The four arms of a small quadcopter are clamped between this lowest plate and a 2 mm plate above them. Datum: frame centre, nose towards −y, sizes in mm.

- The arms are 6 thick. M3 screws rise through plate and arms at (±14.5, ±25) and (±15.25, ±15.25). Smaller boards use (±10, ±10).
- An alignment key stands on the plate on two pegs, 3 in diameter and 2 long, at (0, ±7).
- Two camera guards stand on the nose, held by M3 screws from below at (±12.5, −68). Each has a lip hanging in front of the plate, its rear face at y = −71.5. The lips should pass a frontal knock of 200 N into the plate.
- The camera's cable must be tied down ahead of the arms.
- Each motor, 87 from the centre line, lifts with 15 N.
- Weight matters. The maker cannot cut carbon or glass laminate.
- 800 a year.

The plate is flat, light and full of holes, so it is routed from 3 mm phenolic laminate and turned over for the second 0.3 mm chamfer.

The two plates carry the arms' lift as push and pull. Two motors on one side give 2 × 15 N × 87 mm / 8.5 mm = 310 N in each plate. At the centre line this plate keeps 30.6 × 3 = 92 mm² between its openings, so the stress is 3.4 MPa. The thickness also swallows the 2 mm pegs with 1 mm to spare.

Behind the arms the plate stops at y = 29.3, since nothing there needs it. Ahead it narrows to a nose about 29 mm wide that ends at y = −71.5, right at the guards' lips, so that a knock passes from the lips into the plate's edge. The guards' M3 screws have only 0.1 mm of play all round in their 3.2 mm holes: with a nose 0.3 mm shorter, a knock would bear on the screws, and the lips would stay 0.2 mm short of the edge. The guards are pushed back against the nose while their screws are tightened; the play lets them follow an edge that is up to 0.1 mm out of place.

A 7 mm wide slot and two small windows take weight out of the nose. Two pairs of 2.2 mm holes take the cable's ties, which must be no wider than 1.8 mm: the common 2.5 mm tie does not pass.

CAD program (CadQuery, mm):

```python
"""Bottom plate."""

import math

import cadquery as cq

BOTTOM_T = 3
EDGE = 0.3  # chamfer round the outline, on both faces
M3_CLEAR = 3.2
M2_CLEAR = 2.2
STACK = 30.5  # flight controller pattern 30.5 x 30.5, M3
MINI_STACK = 20  # flight controller and transmitter pattern 20 x 20, M3
STANDOFF_AT = (14.5, 25)
NOSE_AT = (12.5, -68)
KEY_PEG = (3, 2, 7)  # diameter, length and distance from the centre: two pegs locate the key in the bottom plate
WAIST = [(24.7, -14, 5), (23.3, 0, 60), (24.7, 14, 5)]
BOTTOM_NOSE = [(3, -62, 2.9), (3, -71.5, 2), (15.3, -71.5, 3), (14.5, -48, 150), (14.9, -34, 30)]  # the guards' lips bear on its front edge
BOTTOM_REAR = [(17.7, 29.3, 4), (10.5, 29.3, 4), (6, 22, 5)]
BOTTOM_SLOT = (7, -52, -15)  # width, front end, rear end
BOTTOM_WINDOW = [(4.8, -48, 1.2), (9.8, -46.5, 1.5), (9.8, -57, 1.5), (6, -57, 1.2)]
BOTTOM_TIE_HOLES = [(6.7, -34.5), (6.7, -67.5)]


def outline(corners):
    """A closed outline with rounded corners."""
    shape = cq.Workplane("XY")
    points = [cq.Vector(x, y) for x, y, _ in corners]
    for i, (x, y, radius) in enumerate(corners):
        corner = points[i]
        back = (points[i - 1] - corner).normalized()
        ahead = (points[(i + 1) % len(points)] - corner).normalized()
        half_angle = back.getAngle(ahead) / 2
        trim = radius / math.tan(half_angle)
        start = corner + back * trim
        end = corner + ahead * trim
        middle = corner + (back + ahead).normalized() * (radius / math.sin(half_angle) - radius)
        shape = shape.lineTo(start.x, start.y) if i else shape.moveTo(start.x, start.y)
        shape = shape.threePointArc((middle.x, middle.y), (end.x, end.y))
    return shape.close()


def flipped(corners):
    return [(-x, *rest) for x, *rest in reversed(corners)]


def whole(half):
    return half + flipped(half)


def pair(x, y):
    return [(x, y), (-x, y)]


def four(x, y):
    return pair(x, y) + pair(x, -y)


KEY_PEGS = [(0, KEY_PEG[2]), (0, -KEY_PEG[2])]
STANDOFF_HOLES = four(*STANDOFF_AT)
STACK_HOLES = four(STACK / 2, STACK / 2)
MINI_HOLES = four(MINI_STACK / 2, MINI_STACK / 2)

width, front, rear = BOTTOM_SLOT
plate = (
    outline(whole(BOTTOM_NOSE + WAIST + BOTTOM_REAR))
    .extrude(BOTTOM_T)
    .faces("|Z")
    .edges()
    .chamfer(EDGE)
)
slot = cq.Workplane("XY").center(0, (front + rear) / 2).slot2D(rear - front, width, 90).extrude(BOTTOM_T)
plate = (
    plate.cut(slot)
    .cut(outline(BOTTOM_WINDOW).extrude(BOTTOM_T))
    .cut(outline(flipped(BOTTOM_WINDOW)).extrude(BOTTOM_T))
)

result = (
    plate.faces(">Z")
    .workplane(origin=(0, 0, 0))
    .pushPoints(STANDOFF_HOLES + STACK_HOLES + MINI_HOLES + KEY_PEGS + pair(*NOSE_AT))
    .hole(M3_CLEAR)
    .faces(">Z")
    .workplane(origin=(0, 0, 0))
    .pushPoints([p for at in BOTTOM_TIE_HOLES for p in pair(*at)])
    .hole(M2_CLEAR)
)
```
